The upright housing of a seabed arm holds its slewing drive and electronics dry. Heights are measured down from its top face; angles are seen from above.

- A turret cartridge drops in from the top: Ø66.6 body, then two O-rings for a Ø66 bore between 101 and 118 mm. The rings must pass all side holes undamaged.
- Below it hang parts up to Ø64.
- The flanges above and below are Ø70. A plug closes the foot, 404 mm down.
- At 180°: two M8 locking screws in Ø16 bosses, at 24 and 94 mm.
- At 270°: two Ø14 basket studs, at 9 and 229 mm.
- At 90°: a tether socket in a Ø22 boss, at 377 mm, and a Ø4 clocking pin on the cartridge, at 3.5 mm.
- The space above the O-rings is wet and must drain and be rinsed. Two flutes in the cartridge, 12 mm wide, lead the water down at 90° and 270°, from 8 to 98 mm.
- 75 N m bending; sea water to 50 m. 30 a year.

A Ø70 × 2.5 tube in stainless 316 gives a 65 mm bore, enough for the Ø64 parts, and takes welded bosses.

Welding would distort a finished bore, so the top is bored afterwards. The first 99 mm are Ø66.8, wide enough for the O-rings to pass the screw holes freely. A short ramp then squeezes them into the Ø66 seat. The thinnest wall, 1.6 mm, sees 75 N m / 5,750 mm³ = 13 MPa before the holes are counted.

Each boss and stud has a shallow spot face that locates it for welding. A 4.2 mm notch in the top edge receives the clocking pin, so the cartridge's dimples come under the locking screws.

Two Ø8 drains lie just above the ramp, the lowest point of the wet space. A third Ø8 hole higher up takes rinsing water.

The part in FreeCAD (millimetres):

```python
"""Column. Z runs up from the tube's lower end, so the top face lies at 404.
The heights of bosses, studs and holes in COLUMN and DRAIN count from the ground, 39 below that end."""

import FreeCAD as App
import Part
from FreeCAD import Vector
from math import cos, radians, sin

LEAD_IN = 0.5  # chamfer on bores, spigots and shaft ends
SLIP = 0.1  # play of a spigot or a welded stalk
SEAT, THIN_SEAT = 1.2, 1  # depth of the spot face that locates a welded boss: where no other is given, and under the screw bosses
CONNECTOR = dict(d=16)
FOOT = dict(bar=25)  # the ring that the column stands on; only its height, bar, counts here
BASE_PLATE = dict(thick=6)
COLUMN = dict(d=70, wall=2.5, top=443, screws=(419, 349), studs=(434, 214), connector=66)
COLUMN_BORE = dict(guide=66.8, guide_depth=99, ramp=1.7, seat=66, depth=118)  # bored after welding; the O-rings pass the wing screws' holes freely
CLOCKING = dict(below=3.5, notch=4.2)  # a pin in a notch of the column brings the turret's dimples under the wing screws
DRAIN = dict(d=8, z=348.5, turns=(90, 270), rinse=(90, 419))
COLUMN_PLUG = dict(flange=8)
COLUMN_FOOT = FOOT["bar"] + BASE_PLATE["thick"] + COLUMN_PLUG["flange"]
SCREW_BOSS = dict(d=16, thread=8)
CONNECTOR_BOSS = dict(d=22, seat=1.9)
STUD = dict(d=14, seat=0.8)
COLUMN_TUBE = COLUMN["top"] - COLUMN_FOOT


def outline(*corners):
    """Half section for a revolve about Z. A corner is (diameter, z) or (diameter, z, chamfer)."""
    plain = [Vector(c[0] / 2, 0, c[1]) for c in corners]
    points = []
    for k, corner in enumerate(corners):
        here, beside = plain[k], (plain[k - 1], plain[(k + 1) % len(plain)])
        points += [here + (other - here).normalize() * corner[2] for other in beside] if len(corner) > 2 else [here]
    section = Part.Face(Part.makePolygon(points + points[:1]))
    return section.rotated(Vector(0, 0, 0), Vector(0, 0, 1), 135)  # between the side holes


def side(turn, d, z):
    """The point on a round of diameter d at height z, turned so far from +X, and the direction outwards."""
    out = Vector(cos(radians(turn)), sin(radians(turn)), 0)
    return out * (d / 2) + Vector(0, 0, z), out


def hole(place, d, depth):
    """Cutter for a hole of this depth below the place; it starts 1 mm outside."""
    point, out = place
    return Part.makeCylinder(d / 2, depth + 1, point + out, out * -1)


def branch(place, d, way=0, wall=0, seat=SEAT):
    """Spot face for a welded stalk or boss, and the way through the wall under it."""
    cutters = [hole(place, d + SLIP, seat)]
    if way:
        cutters.append(hole(place, way, wall + way / 2))
    return cutters


b, bore = COLUMN_BORE, COLUMN["d"] - 2 * COLUMN["wall"]
ramp, step = COLUMN_TUBE - b["guide_depth"], COLUMN_TUBE - b["depth"]
section = outline((bore, 0), (COLUMN["d"], 0), (COLUMN["d"], COLUMN_TUBE), (b["guide"], COLUMN_TUBE, LEAD_IN), (b["guide"], ramp), (b["seat"], ramp - b["ramp"]), (b["seat"], step), (bore, step))
column = section.revolve(Vector(0, 0, 0), Vector(0, 0, 1), 360)

cutters = []
for z in COLUMN["screws"]:
    cutters += branch(side(180, COLUMN["d"], z - COLUMN_FOOT), SCREW_BOSS["d"], SCREW_BOSS["thread"] + 1, COLUMN["wall"], THIN_SEAT)
for z in COLUMN["studs"]:
    cutters += branch(side(270, COLUMN["d"], z - COLUMN_FOOT), STUD["d"], seat=STUD["seat"])
cutters += branch(side(90, COLUMN["d"], COLUMN["connector"] - COLUMN_FOOT), CONNECTOR_BOSS["d"], CONNECTOR["d"] - 2, COLUMN["wall"], CONNECTOR_BOSS["seat"])
for turn, z in (DRAIN["rinse"], *[(turn, DRAIN["z"]) for turn in DRAIN["turns"]]):
    cutters.append(hole(side(turn, COLUMN["d"], z - COLUMN_FOOT), DRAIN["d"], 2 * COLUMN["wall"]))

r, low, high = CLOCKING["notch"] / 2, COLUMN_TUBE - CLOCKING["below"], COLUMN_TUBE + CLOCKING["below"]
arc = Part.Arc(Vector(-r, 0, low), Vector(0, 0, low - r), Vector(r, 0, low)).toShape()
sides = Part.makePolygon([Vector(r, 0, low), Vector(r, 0, high), Vector(-r, 0, high), Vector(-r, 0, low)])
cutters.append(Part.Face(Part.Wire([arc, *sides.Edges])).extrude(Vector(0, COLUMN["d"], 0)))

for cutter in cutters:
    column = column.cut(cutter)

result = column
Part.show(result)
```
